A robot's head turns on a spindle driven by a servo in the torso. This part stands on the torso, holds the spindle's bearing and hides the servo's top. Heights count from the torso's top skin, positions from the spindle's axis.

- Bearing: 25 × 37 × 7 mm, upper face at 36 mm. The head's disc turns with its underside at 37 mm.
- Torso: 1.5 mm skin on a 4 mm plate, with M4 threads on a 66 mm circle at 45°, 135°, 225° and 315°, for M4 × 14 screws.
- The servo's case stands up to 2 mm high, from −31 to 10 mm lengthwise and ±10 mm across. Its horn is 22 mm wide.
- Three 3.5 mm leads with plugs rise 29 mm from the axis, at 280°, through 17.6 mm holes with sharp edges.
- Load: a 0.7 kg head and 3.4 N m of servo torque.
- 10 a year.

The load is light, but one piece has to be a cover, a bearing housing, a foot and a cable way. Printed in PA12 that costs nothing extra; only the bearing's seat is then bored to size.

It is a shell, 80 mm across and 36 mm high, with a 3 mm wall and a 9 mm top that holds the bearing. Below that it is hollow, 74 mm wide, so it drops over servo and horn. A 33 mm bore under the bearing lets the spindle through.

Four 12 mm posts take the screws. Their heads sit 8 mm above the foot, at the bottom of deep counterbores. An M4 × 14 then passes the skin and fills the whole 4 mm thread. The screw holes have 0.5 mm of play, so the neck can settle on the spindle before it is tightened.

A tube with a 14 mm bore guides the leads. It reaches 6.5 mm down and lines both sharp holes.

The part in FreeCAD (millimetres):

```python
"""Neck."""

import FreeCAD as App
import Part
from FreeCAD import Vector

LEAD_IN = 0.5
CLEAR = {2: 2.4, 2.5: 2.9, 3: 3.4, 4: 4.5, 5: 5.5, 6: 6.6}
B6805_OUTSIDE, B6805_WIDTH = 37, 7
SKIN_T = 1.5
PLATE_T = 4
NECK_D = 80
NECK_H = 36
NECK_PCD, NECK_SEAT = 66, 8
NECK_WAY, NECK_BUSH = (29, 280, 14), 17  # radius, angle and bore of the head cables' way, and the bush that lines it


def rod(d, z, r=0, angle=0):
    """An upright cylinder between two heights, at a radius and angle about the axis."""
    cylinder = Part.makeCylinder(d / 2, z[1] - z[0], Vector(r, 0, z[0]))
    return cylinder.rotated(Vector(0, 0, 0), Vector(0, 0, 1), angle)


def seat(d, mouth, floor):
    """A bearing's seat with its lead-in."""
    lead_in = Part.makeCone(d / 2, d / 2 + LEAD_IN, LEAD_IN, Vector(0, 0, mouth - LEAD_IN))
    return rod(d, (floor, mouth)).fuse(lead_in)


NECK_SCREWS = [45 + 90 * k for k in range(4)]

part = rod(NECK_D, (0, NECK_H))
# the cavity's seam is turned into a screw boss
part = part.cut(rod(NECK_D - 6, (0, NECK_H - B6805_WIDTH - 2), angle=NECK_SCREWS[0]))
part = part.multiFuse([rod(12, (0, NECK_H), NECK_PCD / 2, a) for a in NECK_SCREWS]).removeSplitter()
for a in NECK_SCREWS:
    part = part.cut(rod(CLEAR[4], (0, NECK_H), NECK_PCD / 2, a))
    part = part.cut(rod(8, (NECK_SEAT, NECK_H), NECK_PCD / 2, a))
part = part.cut(rod(B6805_OUTSIDE - 4, (0, NECK_H)))
part = part.cut(seat(B6805_OUTSIDE, NECK_H, NECK_H - B6805_WIDTH))
part = part.fuse(rod(NECK_BUSH, (-SKIN_T - PLATE_T - 1, NECK_H), *NECK_WAY[:2])).removeSplitter()
part = part.cut(rod(NECK_WAY[2], (-SKIN_T - PLATE_T - 1, NECK_H), *NECK_WAY[:2]))

result = part.removeSplitter()
Part.show(result)
```
